The last gear of a small robot servo turns the horn and the angle sensor, and must pass 1.86 N m when the joint jams. With z measured up its own axis from the underside of the lower bearing, it runs in a 3 mm bore from z 0 to 3.0 and a 6 mm bore from z 13.1 to 15.6, and is driven at 12:20 by a 12-tooth, module 0.8 pinion of +0.3 shift, 13.0 mm away, with teeth from z 6.7 to 10.85. On the pinion's axis two other wheels must pass it: 21.7 mm across at z 3.35 to 4.35, and 18.5 mm across from z 10.85 to 12.85. The horn has the standard 25-tooth, 5.9 mm spline and an M3 screw, with the spline's tip at z 20.2, while the sensor's plastic rotor has a 2.93 mm D hole, 2.43 mm across its flat, from z -3.4 to -0.8; 50,000 a year, greased, indoors.

Horn, wheel and sensor must turn without play between them, so spline, wheel and tail are one piece. Free-cutting brass lets it be turned, tapped, broached and hobbed without hardening.

The 20-tooth wheel is 4.0 mm wide, with 3.65 mm in mesh. It carries 1.86 N m / 8 mm = 232 N. The teeth hold that at stall, but their flanks will bed in, so backlash grows with repeated jams.

Below the wheel the shaft necks to 3.8 mm, which passes the 21.7 mm wheel by 0.25 mm. Above it a 6.7 mm collar passes the other wheel by 0.39 mm and stops 0.2 mm short of the upper bearing, as end play.

A 5.1 mm relief gives the spline's broach a run-out. With the M3 hole inside, torsion there is 1,860 / 22.9 mm³ = 81 MPa.

The 2.99 mm tail has a milled flat and presses into the D hole by 0.06 mm, so the sensor has no lost motion.

The part in CadQuery (millimetres):

```python
"""Output gear. Spline, wheel and the tail that turns the potentiometer, in one piece. The underside of the lower bearing, z 0 in the brief, is at z = 16.3 here."""

import math
import cadquery as cq

LEAD_IN = 0.3
PRESSURE_ANGLE = 20
OUTPUT_WHEEL = dict(module=0.8, teeth=20, shift=-0.05, topping=0.1, backlash=0.0)


def tip_radius(gear):
    return gear["module"] * (gear["teeth"] / 2 + 1 + gear["shift"] - gear["topping"])


def root_radius(gear):
    return gear["module"] * (gear["teeth"] / 2 - 1.25 + gear["shift"])


END_PLAY = 0.2
WHEEL_CLEARANCE = 0.2
THRUST_GAP = 0.05
THRUST_RISE = 0.15
GEAR_GAP = END_PLAY + WHEEL_CLEARANCE
THIRD_FACE = 2.0
OUTPUT_FACE = 4.0
OUTPUT_WHEEL_Z = 22.65
THIRD_WHEEL_Z = OUTPUT_WHEEL_Z + OUTPUT_FACE + GEAR_GAP + 2 * THRUST_GAP
THIRD_TOP_Z = THIRD_WHEEL_Z + THIRD_FACE + THRUST_RISE
GEAR_CEILING_Z = THIRD_TOP_Z + END_PLAY - 2 * THRUST_GAP
SPLINE_TEETH, SPLINE_DIAMETER, SPLINE_ROOT, SPLINE_ROOT_LAND, SPLINE_GROOVE_ANGLE = 25, 5.9, 5.25, 0.1, 75
SPLINE_TIP_Z, SPLINE_CHAMFER, SPLINE_Z = 36.5, 0.45, 32.5
SPLINE_RELIEF = 5.1
HORN_THREAD, HORN_PITCH, HORN_MOUTH = 3.0, 0.5, 4.0
HORN_THREAD_DEPTH, HORN_DRILL_DEPTH = 6.0, 8.0
UPPER_BEARING, LOWER_BEARING = (6.0, 10.0, 2.5), (3.0, 8.0, 3.0)  # MR106 and 693: bore, outside, width
UPPER_BEARING_Z = GEAR_CEILING_Z
LOWER_BEARING_Z = 16.3
COLLAR, NECK, JOURNAL_FIT, TAIL_Z, TAIL_FLAT, TAIL_FLAT_LENGTH = 6.7, 3.8, 0.01, 13.0, 2.5, 2.8


def slope(height, angle):
    return height * math.tan(math.radians(angle))


def gear_outline(gear, z):
    """Involute spur teeth, one of them centred on +x."""
    module, teeth = gear["module"], gear["teeth"]
    pressure = math.radians(PRESSURE_ANGLE)
    pitch, root, tip = module * teeth / 2, root_radius(gear), tip_radius(gear)
    base = pitch * math.cos(pressure)
    thickness = module * (math.pi / 2 + 2 * gear["shift"] * math.tan(pressure)) - gear["backlash"]

    def point(radius, side, turn=0.0):
        roll = math.acos(min(base / radius, 1))
        angle = turn + side * (thickness / (2 * pitch) + math.tan(pressure) - pressure - math.tan(roll) + roll)
        return radius * math.cos(angle), radius * math.sin(angle)

    def on_circle(radius, angle):
        return radius * math.cos(angle), radius * math.sin(angle)

    radii = [base + (tip - base) * (k / 5) ** 1.5 for k in range(6)]
    step = 2 * math.pi / teeth
    outline = cq.Workplane("XY", origin=(0, 0, z)).moveTo(*point(root, -1))
    for k in range(teeth):
        turn = k * step
        outline = (
            outline.lineTo(*point(base, -1, turn))
            .spline([point(r, -1, turn) for r in radii[1:]], includeCurrent=True)
            .threePointArc(on_circle(tip, turn), point(tip, 1, turn))
            .spline([point(r, 1, turn) for r in reversed(radii[:-1])], includeCurrent=True)
            .lineTo(*point(root, 1, turn))
            .threePointArc(on_circle(root, turn + step / 2), point(root, -1, turn + step))
        )
    return outline.close()


def spline_groove():
    """The four corners of the spline's groove on +x, in counter-clockwise order about the axis."""
    root, mouth = SPLINE_ROOT / 2, UPPER_BEARING[0] / 2
    narrow, wide = SPLINE_ROOT_LAND / 2, SPLINE_ROOT_LAND / 2 + slope(mouth - root, SPLINE_GROOVE_ANGLE / 2)
    return [(mouth, -wide), (root, -narrow), (root, narrow), (mouth, wide)]


def output_profile():
    """The output gear's shaft as (radius, z) corners from the tail's end up to the spline's tip."""
    tail, journal = (LOWER_BEARING[0] - JOURNAL_FIT) / 2, (UPPER_BEARING[0] - JOURNAL_FIT) / 2
    neck_z, collar_z = LOWER_BEARING_Z + LOWER_BEARING[2], UPPER_BEARING_Z - END_PLAY
    journal_z, wheel_top = UPPER_BEARING_Z + UPPER_BEARING[2], OUTPUT_WHEEL_Z + OUTPUT_FACE
    spline = SPLINE_DIAMETER / 2
    return [
        (tail - LEAD_IN, TAIL_Z), (tail, TAIL_Z + LEAD_IN), (tail, neck_z), (NECK / 2, neck_z),
        (NECK / 2, wheel_top), (COLLAR / 2, wheel_top), (COLLAR / 2, collar_z), (journal, collar_z),
        (journal, journal_z), (SPLINE_RELIEF / 2, journal_z), (SPLINE_RELIEF / 2, SPLINE_Z), (spline, SPLINE_Z),
        (spline, SPLINE_TIP_Z - SPLINE_CHAMFER), (spline - SPLINE_CHAMFER, SPLINE_TIP_Z),
    ]


shaft = (
    cq.Workplane("XZ")
    .polyline([(0, TAIL_Z), *output_profile(), (0, SPLINE_TIP_Z)])
    .close()
    .revolve(360, (0, 0, 0), (0, 1, 0))
)
wheel = gear_outline(OUTPUT_WHEEL, OUTPUT_WHEEL_Z).extrude(OUTPUT_FACE)

groove = (
    cq.Workplane("XY", origin=(0, 0, SPLINE_Z))
    .polyline(spline_groove())
    .close()
    .extrude(SPLINE_TIP_Z - SPLINE_Z)
    .val()
)
grooves = cq.Workplane("XY").polarArray(0, 0, 360, SPLINE_TEETH).eachpoint(lambda loc: groove.moved(loc))

part = (
    shaft.union(wheel)
    .cut(grooves)
    .faces(">Z")
    .workplane(origin=(0, 0, SPLINE_TIP_Z))
    .cskHole(HORN_THREAD, HORN_MOUTH, 90, HORN_THREAD_DEPTH)
    .faces(">Z")
    .workplane(origin=(0, 0, SPLINE_TIP_Z))
    .hole(HORN_THREAD - HORN_PITCH, HORN_DRILL_DEPTH)
)

# The tail's flat, with a lead-in for the potentiometer's rotor
flat, flat_top = TAIL_FLAT - LOWER_BEARING[0] / 2, TAIL_Z + TAIL_FLAT_LENGTH
corners = [(flat - LEAD_IN, TAIL_Z), (NECK, TAIL_Z), (NECK, flat_top), (flat, flat_top), (flat, TAIL_Z + LEAD_IN)]
part = part.cut(cq.Workplane("XZ").polyline(corners).close().extrude(NECK, both=True))

result = part
```
